Behind a motor's twelve coils, copper rings join the wire ends. Design the insulating piece that holds the rings and anchors the three supply leads. Datum: motor axis, with coil 1 at 0° and angles anticlockwise seen from behind.

- Support: pins 1.8 mm diameter and 1.8 high, every 30° at radius 73.7.
- Per coil, two 1.48 mm wires pass through: radius 48.05 at +10.5°, and radius 72.8 at -11.7°.
- Star ring: 92 to 104 mm diameter, 1.5 thick.
- Three phase rings: 114 to 128 mm diameter, with tabs and lugs out to radius 74.8, 1.5 thick, stacked with two 0.5 mm insulators of 110 mm bore.
- Leads: 3.6 mm diameter, insulated with fluoropolymer, leaving outward at 86°, 93° and 100°, one on each phase ring. No pull may reach their solder.
- Room: between a 79 mm hub and a 159 mm bore, 16 mm deep at the rim.
- 400 V class, 155 °C, varnished in place; 6,000 a year.

PPS with 40% glass keeps its shape and insulates at 155 °C, and it moulds in one piece: a flat disc, 2 mm thick, with everything else standing on one side so that the tool opens straight.

The disc is 155 mm outside and 86 inside, clear of the bracket and the hub. Twelve 2.1 mm holes drop over the pins. Twenty-four 2.4 mm holes pass the wires, with nearly 1 mm to spare for ends that are never quite straight.

A round wall 5 mm high, from 53 to 54.8 mm radius, stands between the star ring and the phase rings. It centres the insulators and makes the surface path between the two potentials longer.

At the rim four posts, 10 mm high, form a comb. Its gaps are about 3.5 mm at the foot and 0.35 wider at the top. They keep the 3.6 mm leads apart but don't anchor them by themselves: on their rings the leads' middles lie 3.3 to 7.3 mm above the disc, where the gaps are 3.6 to 3.8 mm, and varnish doesn't bond to fluoropolymer. On an untied lead, a tug would reach the solder. So before varnishing, each lead is tied with 1 mm lacing cord for 155 °C: a clove hitch drawn tight into the insulation just outside the comb, its ends led under the lead and knotted round the next post anticlockwise, close below the lead and not at the post's foot: from there the highest lead's cord would run steeply up, and a tug would bend the lead down and reach the solder before the cord held. 100 N on that lead, 5 mm above the disc, bends its post with 130 MPa, about half of what this PPS bears when cold. A pull on the first sample must show that the lead doesn't slip.

The part in FreeCAD (millimetres):

```python
"""Connection carrier."""

import math

import FreeCAD as App
import Part
from FreeCAD import Vector

DRAFT = 1
SLOTS = 12
TOOTH_W = 15
TOOTH_ROOT = 72.5
LINER_T = 0.5
WIRE = 1.4
WIRE_PITCH = 1.5
LAYER_ENDS = [16, 0, 15, 0, 7, 0]  # rows, from the yoke, at which the five layers turn back: 61 turns
END_CAP_PIN_R, END_CAP_PIN_D = TOOTH_ROOT + 1.2, 1.8
CARRIER_T = 2
CARRIER_D = 155
CARRIER_BORE = 86
CARRIER_WALL_R, CARRIER_WALL_H, CARRIER_HOLE = (53, 54.8), 5, 2.4
LUG_ANGLE = 86
LUG_STEP = 7
COMB_R, COMB_POST, COMB_H = 76.3, (2, 5.8), 10  # the leads lie between four posts and are tied to them before varnishing, so that no pull reaches the solder

Z = Vector(0, 0, 1)


def turned(point, degrees):
    return App.Rotation(Z, degrees).multVec(Vector(*point))


def ring_of(point, count):
    return [turned(point, 360 * k / count) for k in range(count)]


def section(points):
    """Half a section through the axis, as (radius, z)."""
    corners = [Vector(r, 0, z) for r, z in points]
    return Part.Face(Part.makePolygon(corners + corners[:1]))


def annulus(outer, inner, height):
    return Part.makeCylinder(outer / 2, height).cut(Part.makeCylinder(inner / 2, height))


def rounded_rectangle(length, width, radius, z):
    """A wire centred on the Z axis."""
    x, y = length / 2 - radius, width / 2 - radius
    centres = [Vector(x, y, z), Vector(-x, y, z), Vector(-x, -y, z), Vector(x, -y, z)]
    edges = []
    for k, centre in enumerate(centres):
        out = turned((radius, 0), 90 * (k + 1))
        edges.append(Part.makeCircle(radius, centre, Z, 90 * k, 90 * (k + 1)))
        edges.append(Part.makeLine(centre + out, centres[(k + 1) % 4] + out))
    return Part.Wire(edges)


def wire_place(layer, row):
    """Where a wire lies beside its tooth: along the tooth, and across."""
    first = WIRE / 2 + LINER_T + 0.05
    return TOOTH_ROOT - first - row * WIRE_PITCH, TOOTH_W / 2 + first + layer * WIRE_PITCH


def coil_runs():
    """The straight runs through the slots, in winding order. The wire steps a row at the rear, and a layer at the front."""
    runs = [(0, LAYER_ENDS[0], 1), (0, LAYER_ENDS[0], -1)]
    for layer, (first, last) in enumerate(zip(LAYER_ENDS, LAYER_ENDS[1:])):
        step = 1 if last > first else -1
        runs[-1] = (layer, first, -1)
        runs += [(layer, row, side) for row in range(first + step, last + step, step) for side in (1, -1)]
    return [(wire_place(layer, row)[0], side * wire_place(layer, row)[1]) for layer, row, side in runs]


COIL_START, COIL_FINISH = coil_runs()[0], coil_runs()[-1]

plate = annulus(CARRIER_D, CARRIER_BORE, CARRIER_T)
inner, outer, top = *CARRIER_WALL_R, CARRIER_T + CARRIER_WALL_H
wall = section([(inner, CARRIER_T), (outer, CARRIER_T), (outer - 0.15, top), (inner + 0.15, top)])
wall = wall.revolve(Vector(0, 0, 0), Z, 360)

# the comb that keeps the three leads apart
length, width = COMB_POST
inset = COMB_H * math.tan(math.radians(DRAFT))
post = Part.makeLoft([
    rounded_rectangle(length, width, 0.6, CARRIER_T),
    rounded_rectangle(length - 2 * inset, width - 2 * inset, 0.6 - inset, CARRIER_T + COMB_H),
], True, True)
post.translate(Vector(COMB_R, 0, 0))
comb = [post.rotated(Vector(0, 0, 0), Z, LUG_ANGLE + (k - 0.5) * LUG_STEP) for k in range(4)]

part = plate.multiFuse([wall] + comb).removeSplitter()

holes = [(point, CARRIER_HOLE / 2) for point in ring_of(COIL_START, SLOTS) + ring_of(COIL_FINISH, SLOTS)]
holes += [(point, END_CAP_PIN_D / 2 + 0.15) for point in ring_of((END_CAP_PIN_R, 0), SLOTS)]
part = part.cut([Part.makeCylinder(radius, CARRIER_T + 2, point - Z) for point, radius in holes])

result = part
Part.show(result)
```
